This closes the front of a drone's slide-out battery and houses its management board (14 x 100 x 56 mm) and a display (17.6 x 63.6 x 1.4 mm) that is read from above. From the floor under the mast, x forward and z up, the battery's case ends at x = 298, is 135.5 mm wide and spans z = 135 to 197; on each flank a rail is screwed on at x = 305 (M3) and the handle pivots at x = 319 (M4), both at z = 174.5, and the handle's 10 mm bar crosses at x = 363, z = 156, where fingers need at least 18 mm behind it. A bulkhead's front face at x = 284.9 limits it rearward, the rails take the handle's pull, so the cap holds only the screws and the electronics through knocks and 2.5 g landings, and 60 are needed a year.

The flanks decide the walls. Heat-set inserts for the M3 and M4 screws need holes up to 10 mm deep, so the sides are 10.8 mm thick. Floor, roof and front are about 3 mm, but the front has only 2.4 mm behind its recess.

The cavity between them is 114 mm wide and 68 mm high, which takes the board, bonded behind the front wall. But its roof lies at z = 201, and the case ends at 197: with a plain open back, a slot 114 mm wide and 4 mm high would stay open over the case, and water or a dropped screw could reach the live board through it. So a web 3 mm thick, from x = 298 to 301, closes the slot from the roof down to z = 196, 1 mm below the case's top. Between it and the foot 61 mm stay open, through which the 56 mm high board goes in. The front face lies at x = 338 and leaves 20 mm for fingers behind the bar. It has a 0.6 mm recess for a face plate.

For the display a tapered pod rises to z = 228, with a shallow pocket in its top and an opening below for the lead.

At the bottom a foot reaches 10 mm back round the case with 0.3 mm of play. It centres the cap before the screws go in, and stops 3 mm short of the bulkhead.

Pocket, pod and foot in one piece, without a mould, point to PA12 powder printing, then paint.

The model, in build123d:

```python
"""Pack front cap. Holds the management board, and the display in the pod on top."""

from build123d import *

SEAM = 0.8
CELL_PITCH = 19
MODULES = 6
MODULE_H = 57.6
PACK_X = -158
PACK_Z = 165
PACK_Y = 67
PACK_SHEET = 0.76
MODULE_LENGTH = 4 * CELL_PITCH
PACK_FRONT = PACK_X + MODULES * MODULE_LENGTH
RAIL_Z = PACK_Z + CELL_PITCH / 2
RAIL_Y = PACK_Y + PACK_SHEET
CAP_SCREWS = [PACK_X - 5, PACK_FRONT + 7]
CAP_SEAMS, CAP_FOOT = (10, 30), (10, 16, 1.6)  # from the front cap's back; its foot round the case: length, height over the cap's underside before the wall is added, wall with its play
PIVOT_X = 319
MODULE_TOP = PACK_Z + MODULE_H / 2
LINER_T = 0.5
PACK_BOTTOM = MODULE_TOP - MODULE_H - LINER_T - PACK_SHEET
CLEAR = {2.5: 2.9, 3: 3.4, 4: 4.5, 5: 5.5, 6: 6.6}
INSERT = (4, 5)
X, Y, Z = Vector(1, 0, 0), Vector(0, 1, 0), Vector(0, 0, 1)
CUT = Mode.SUBTRACT
SIDES = (1, -1)


def at(point, z=Z, x=None):
    """A place at point whose z looks along z."""
    return Location(Plane(Vector(point), x_dir=x, z_dir=z))


def block(x0, x1, y0, y1, z0, z1):
    return Solid.make_box(x1 - x0, y1 - y0, z1 - z0, Plane((x0, y0, z0)))


def bore(d, depth, above=0.0):
    """A hole with a flat floor, or right through, down from each current location."""
    add(Solid.make_cylinder(d / 2, depth + above, Plane((0, 0, -depth))), mode=CUT)


def insert_hole():
    bore(INSERT[0], INSERT[1] + 1.5, 1)
    bore(CLEAR[3], INSERT[1] + 5)


def cap_section(x, top, bottom, radius, inset=0.0):
    with BuildSketch(Plane.YZ.offset(x)) as section:
        with Locations((0, (top + bottom) / 2)):
            RectangleRounded(2 * (RAIL_Y - inset), top - bottom - 2 * inset, radius - inset)
    return section.sketch


front, top, bottom, (toe, high, wall) = 338, 204, 130, CAP_FOOT
with BuildPart() as cap:
    extrude(cap_section(PACK_FRONT, top, bottom, 9), front - PACK_FRONT)
    fillet(cap.faces().sort_by(Axis.X)[-1].edges(), 3)
    for x in CAP_SEAMS:
        extrude(cap_section(PACK_FRONT + x, top, bottom, 9, -1) - cap_section(PACK_FRONT + x, top, bottom, 9, 0.5), SEAM, dir=X, mode=CUT)
    extrude(cap_section(front, top, bottom, 9, 4), 0.6, dir=-X, mode=CUT)  # the face plate lies in a rim
    extrude(cap_section(PACK_FRONT - toe, bottom + high, bottom + 1, 4, -wall), toe + CAP_SEAMS[0] - 2, dir=X)
    add(block(PACK_FRONT - toe, PACK_FRONT, -RAIL_Y - 0.3, RAIL_Y + 0.3, PACK_BOTTOM - 0.3, top), mode=CUT)
    for z, length, width in ((top, 34, 108), (228, 28, 98)):
        with BuildSketch(Plane((318, 0, z))):
            RectangleRounded(length, width, 2)
    loft()
    add(block(PACK_FRONT - 1, front - 3, -57, 57, 133, top - 3), mode=CUT)
    add(block(PACK_FRONT, PACK_FRONT + 3, -58, 58, 196, top - 2))  # a web closes the slot over the case
    add(block(307, 329, -46, 46, 190, 225), mode=CUT)
    add(block(309, 327, -32, 32, 226.5, 230), mode=CUT)
    add(block(314, 322, -10, 10, 220, 230), mode=CUT)
    with Locations(*[at((x, s * RAIL_Y, RAIL_Z), s * Y) for x in CAP_SCREWS[1:] for s in SIDES]):
        insert_hole()
    with Locations(*[at((PIVOT_X, s * RAIL_Y, RAIL_Z), s * Y) for s in SIDES]):
        bore(5, 9)

result = cap.part
```
